The operator of our floating robot reads a teach pendant that sits on the base's deck. We need the stand under it, one a year. Datum is the midpoint between two M6 threads in the deck, 50 mm apart across the stand. The middle of the pendant's back lies 31 mm toward the operator and 181 mm up, and the screen slopes down toward the operator by 32°. The pendant weighs 1.4 kg and has two M4 threads, 12 mm deep and 50 mm apart across, in the middle of its back. On either side of them, from 53 mm outward, are hand recesses that must stay free. A hand may push on the screen's middle with 100 N. Indoors.

One bent strip does the whole job: a foot on the deck, an upright and a sloping desk. It is 5052-H32 sheet, 6 mm thick, cut by laser and bent twice. The bends have a 12 mm inside radius, twice the thickness. In this temper and thickness a 90° bend needs 1.5 times the thickness, 9 mm, and the upper bend turns through 122°. A radius of 8 mm would be 1 mm short even for the 90° bend, and the outside of the bends might crack.

The strip is 80 mm wide. That holds both screw pairs, and stops 13 mm short of the hand recesses on either side.

The upper bend is the weakest place. 100 N square to the screen, 84 mm down the desk, gives 8.4 N m there. On a section of 80 x 6 mm that is 17.5 MPa, and the pendant's own weight adds about 2.

The foot points the same way as the desk, so it stands under the desk and takes no extra deck space behind. It is 60 mm long, with two 6.6 mm holes. The desk is 150 mm long, with two 4.5 mm holes for screws from below. Powder coat covers the bends.

CAD program (CadQuery, mm):

```python
"""Pendant stand. The origin lies on the deck at the back of the foot, 40 mm behind the midpoint between the M6 threads; x points toward the operator."""

import math
import cadquery as cq

CLEAR = {3: 3.4, 4: 4.5, 5: 5.5, 6: 6.6, 8: 9, 10: 11}  # ISO 273 medium
PENDANT = (296, 180, 36)
PENDANT_TILT = 32
STAND_W, STAND_T, STAND_FOOT, STAND_HIGH, STAND_DESK, STAND_BEND, DESK_SCREWS = 80, 6, 60, 226, 150, 12, (0, 50)  # the bends' inside radius is twice the thickness
DESK_MIDDLE = PENDANT[1] / 2 - 6


def stand_screws():
    y = (STAND_W - 30) / 2
    return [(STAND_FOOT - 20, -y), (STAND_FOOT - 20, y)]


def desk():
    """The stand's sloping face, at the middle of the pendant."""
    place = cq.Location((0, 0, STAND_HIGH), (0, PENDANT_TILT, 0)) * cq.Location((DESK_MIDDLE, 0, 0))
    return cq.Workplane(cq.Plane(place))


c, s, t = math.cos(math.radians(PENDANT_TILT)), math.sin(math.radians(PENDANT_TILT)), STAND_T
tip, crook = (STAND_DESK * c, STAND_HIGH - STAND_DESK * s), STAND_HIGH - t / math.tan(math.radians(45 - PENDANT_TILT / 2))

stand = (
    cq.Workplane("XZ")
    .polyline([(STAND_FOOT, 0), (0, 0), (0, STAND_HIGH), tip, (tip[0] - t * s, tip[1] - t * c),
               (t, crook), (t, t), (STAND_FOOT, t)])
    .close()
    .extrude(STAND_W / 2, both=True)
)

# inside, then outside of the two bends
stand = stand.edges("|Y").filter(lambda e: abs(e.Center().x - t) < 0.01).fillet(STAND_BEND)
stand = stand.edges("|Y").filter(lambda e: abs(e.Center().x) < 0.01).fillet(STAND_BEND + t)

stand = (
    stand.copyWorkplane(cq.Workplane("XY", origin=(0, 0, t)))
    .pushPoints(stand_screws())
    .hole(CLEAR[6], t)
)
stand = (
    stand.copyWorkplane(desk())
    .pushPoints([(0, -DESK_SCREWS[1] / 2), (0, DESK_SCREWS[1] / 2)])
    .hole(CLEAR[4], t)
)

result = stand
```
